At the back of a dividing head's spindle, this part keeps a thin index mask in place and closes the index room against chips. All depths count from the spindle's end face, 92 mm across with a 63 mm bore, which has three M5 threads 10 mm deep on an 81 mm circle. The mask, 177.5 mm across, lies 0.1 mm below that face; two 8 mm dowels on a 112 mm circle stand 2.9 mm above it.

The part turns by hand with the spindle inside a housing bore of 196 mm, which ends at a ledge 4.9 mm above the face, and must stay below the housing's back, 15.9 mm above the face. A fixed plunger, 20 mm in diameter, comes in to 82 mm from the axis and rises 1.9 mm above the face. Users remove the part to change masks; 600 are made a year.

The part has to cover a 196 mm opening, yet pass over a plunger that stands above the mask. So it has two levels. A hub 156 mm across and 13 mm thick sits on the spindle's end and keeps the mask in. Its edge, at 78 mm from the axis, stays inside the plunger's nose. The rim beyond it is only 7.5 mm thick, which leaves 3.6 mm to the plunger and 0.6 mm to the housing's ledge.

The rim is 195 mm across, 0.5 mm clear of the housing all round. The outer face lies 2.9 mm below the housing's back.

A ring groove 10 mm wide and 4 mm deep clears the dowels. Being a full ring, it lets the retainer go on in any of its three positions.

It is sand cast in iron and turned. Three sunk M5 screws hold it, and the 68 mm bore leaves the spindle's opening free.

The part in CadQuery (millimetres):

```python
"""Retainer. z = 0 is the outer face; a ring groove clears the dowels, whichever way round it goes on."""

import cadquery as cq

CAP_SCREW = {3: (3.4, 6, 3), 5: (5.5, 10, 5.5), 8: (9, 14, 8.5), 10: (11, 17.5, 10.5)}  # hole, counterbore, its depth
STEP_D = 196
PLATE_PCD = 112
RETAINER_T = 13
RETAINER_RIM = 7.5
RETAINER_HUB = 156
RETAINER_BORE = 68
RETAINER_PCD = 81
PIN_GROOVE_W, PIN_GROOVE_DEPTH = 10, 4

retainer = (
    cq.Workplane("XY")
    .circle(STEP_D / 2 - 0.5)
    .extrude(-RETAINER_RIM)
    .faces(">Z")
    .workplane(origin=(0, 0, 0))
    .circle(RETAINER_HUB / 2)
    .extrude(-RETAINER_T)
    .faces(">Z")
    .workplane(origin=(0, 0, 0))
    .hole(RETAINER_BORE)
    .faces(">Z")
    .edges()
    .chamfer(0.5)
)

retainer = (
    retainer.faces(">Z")
    .workplane(origin=(0, 0, 0))
    .polarArray(RETAINER_PCD / 2, 0, 360, 3)
    .cboreHole(*CAP_SCREW[5])
)

retainer = (
    retainer.faces("<Z")
    .workplane(origin=(0, 0, 0))
    .circle((PLATE_PCD + PIN_GROOVE_W) / 2)
    .circle((PLATE_PCD - PIN_GROOVE_W) / 2)
    .cutBlind(-PIN_GROOVE_DEPTH)
)

result = retainer
```
